Lets a child with a whole hand work a prosthetic hand at demonstrations, by hooking four fingers over it from inside the open palm.
- Datum: the palm's flat rim. The wrist axis runs across at x = 0, x goes toward the fingertips, and y = 0 is the middle.
- Pilot holes in the rim, 2.3 mm wide and 11.5 mm deep, at (34.3, -30.2), (47.1, -29.5), (48.7, 29.3) and (58.2, 28.3). Screws are 2.9 × 16 mm with 5.5 mm heads.
- The palm's opening ends at x = 67 on the thumb side and at about x = 57 by the little finger. Fingers, 12 mm wide, come up through it and hook back.
- A thumb cord leaves the rim through a 2.2 mm hole at (42.1, 29.6), heading outward; keep it free.
- Loads: 40 N toward the wrist, or 45 N outward from a single finger.
- It must come off for a wearer. 40 a year.

The bar is a beam about 59 mm long between its screws, loaded by fingers in two directions. It is printed flat and solid in PLA, so the layers run along the span.

Thickness is 6.2 mm. The narrowest place, in a finger groove, is about 7 mm. One finger pushing outward with 45 N at mid-span gives 45 × 59 / 4 ≈ 660 N mm, or about 15 MPa, against some 50 MPa for PLA.

Four grooves in the front edge, 13 to 14 mm apart, keep the fingers side by side. From 14 mm at the little finger to 20 mm at the index finger stays open ahead of the bar for them to come through. On the thumb side the rear edge steps forward and passes the cord's hole by 0.9 mm.

The screws go through 3.2 mm clearance holes and have 9.8 mm left for the palm. All outer edges are chamfered by 0.4 mm for the fingers.

The part in build123d (millimetres):

```python
"""Grip bar."""

import math
from build123d import *

BAR_HOLES = [(34.3, -30.2), (47.1, -29.5), (48.7, 29.3), (58.2, 28.3)]
BAR_THICK = 6.2  # to bear the whole wrist torque from one finger
BAR_EDGE, BAR_END_R, BAR_CLEAR = 0.4, 2.9, 3.2
BAR_BACK = [(35, -21), (37.7, -13.9), (39.5, -6.6), (40.1, 1.2), (39.8, 9.2), (38.7, 17.7), (38.1, 24)]
BAR_THUMB_SIDE = [(38.1, 26.9), (44.6, 28.1), (47, 32)]
BAR_GROOVES = [(54.5, 25.8), (51, 25.4), (48.2, 22.8), (47.2, 18.6), (48.2, 14.5), (49.1, 11.1), (48, 7.8), (47.1, 4.8), (47.9, 1.5), (48.8, -1.4), (47.7, -4.6), (46, -8.3), (46.2, -11.2), (46.5, -13.7), (45.3, -16.2), (43.1, -18.9), (42.2, -21.9), (42.9, -24.6), (44.8, -26.1)]


def polar(r, degrees, centre=(0, 0)):
    return centre[0] + r * math.cos(math.radians(degrees)), centre[1] + r * math.sin(math.radians(degrees))


rear, front, _, far = BAR_HOLES
end = lambda hole, *turns: [polar(BAR_END_R, turn, hole) for turn in turns]
with BuildPart() as bar:
    with BuildSketch():
        with BuildLine():
            heel = ThreePointArc(end(rear, -88, -150, 162))
            toe = ThreePointArc(end(front, 88, 0, -88))
            horn = ThreePointArc(end(far, 88, 0, -90))
            Line(toe @ 1, heel @ 0)
            Spline(heel @ 1, *BAR_BACK, tangents=(heel % 1, (0, 1)), tangent_scalars=(1, 1))
            FilletPolyline(BAR_BACK[-1], *BAR_THUMB_SIDE, (BAR_THUMB_SIDE[-1][0] + 2, BAR_THUMB_SIDE[-1][1]), radius=1.5)
            Spline((BAR_THUMB_SIDE[-1][0] + 2, BAR_THUMB_SIDE[-1][1]), horn @ 0, tangents=((1, 0), horn % 0), tangent_scalars=(1, 1))
            Spline(horn @ 1, *BAR_GROOVES, toe @ 0, tangents=(horn % 1, toe % 0), tangent_scalars=(1, 1))
        make_face()
    extrude(amount=BAR_THICK)
    chamfer(bar.edges().group_by(Axis.Z)[0] + bar.edges().group_by(Axis.Z)[-1], BAR_EDGE)
    with Locations([(x, y, BAR_THICK) for x, y in BAR_HOLES]):
        Hole(BAR_CLEAR / 2)

result = bar.part
```
